Between a robot's floor frame and its pedestal stands a column, and any lean in it is multiplied at the gripper, 1.7 m out. Keep the lean below 0.1 mrad under a steady 770 N m. The peak is 1,147 N m, in bending or in twist.

Datum: centre of the column's lower end. It is welded between two steel plates, each 300 mm square, whose facing sides are 539 mm apart. M12 bolts come through the upper plate at (±128, ±80) and (±80, ±128) mm, so keep 15 mm clear of their axes. The lower plate lies on two cross beams, 100 mm wide, with centre lines at y = ±100 mm.

An air service unit of 0.5 kg hangs on the front face by two M6 screws, 313 mm up and 50 mm to either side. Dry cabinet interior. Yearly need: 1,000.

Stiffness governs, not strength. A closed square tube resists bending and twist alike and offers a flat face for the air unit.

I use S235 tube, 200 × 200 × 8 mm, sawn square to 539 mm. Its second moment of area is about 36 million mm⁴. The steady load leans it by 770,000 × 539 / (210,000 × 36 million) = 0.055 mrad, just over half of what is allowed. A 120 mm tube with the same wall would lean 0.28 mrad and fail. At the peak the bending stress is only 3 MPa.

The 200 mm width also puts the front and rear walls over the middles of the cross beams, so the load hardly twists them. The beams are hollow there, and the lower plate carries the load across to their side walls. The outermost bolts stay 28 mm clear of the faces.

Two M6 threads go through the front wall. Its 8 mm gives them enough length for the light air unit without nuts inside.

CAD program (CadQuery, mm):

```python
"""Column."""

import cadquery as cq

DECK_Z = 772
BEAM = 150
BEAM_Z = 50
DECK_T = 3
FRAME_Z = BEAM_Z + BEAM
COLUMN = 200
COLUMN_WALL = 8
COLUMN_PLATE_T = 15
COLUMN_H = DECK_Z - DECK_T - FRAME_Z - 2 * COLUMN_PLATE_T
AIR_SET_Z = 500
AIR_SCREWS = (100, 28)


def box_tube(width, height, wall, length):
    bore = (
        cq.Workplane("XY")
        .rect(width - 2 * wall, height - 2 * wall)
        .extrude(length)
        .edges("|Z")
        .fillet(wall)
    )
    return cq.Workplane("XY").rect(width, height).extrude(length).edges("|Z").fillet(2 * wall).cut(bore)


def air_set_place():
    """On the column's front face, with y up."""
    return cq.Workplane("XZ", origin=(0, -COLUMN / 2, AIR_SET_Z - FRAME_Z - COLUMN_PLATE_T))


def air_set_screws():
    return [(side * AIR_SCREWS[0] / 2, AIR_SCREWS[1]) for side in (1, -1)]


result = (
    box_tube(COLUMN, COLUMN, COLUMN_WALL, COLUMN_H)
    .copyWorkplane(air_set_place())
    .pushPoints(air_set_screws())
    .circle(6 / 2)
    .cutBlind(-COLUMN_WALL)
)
```
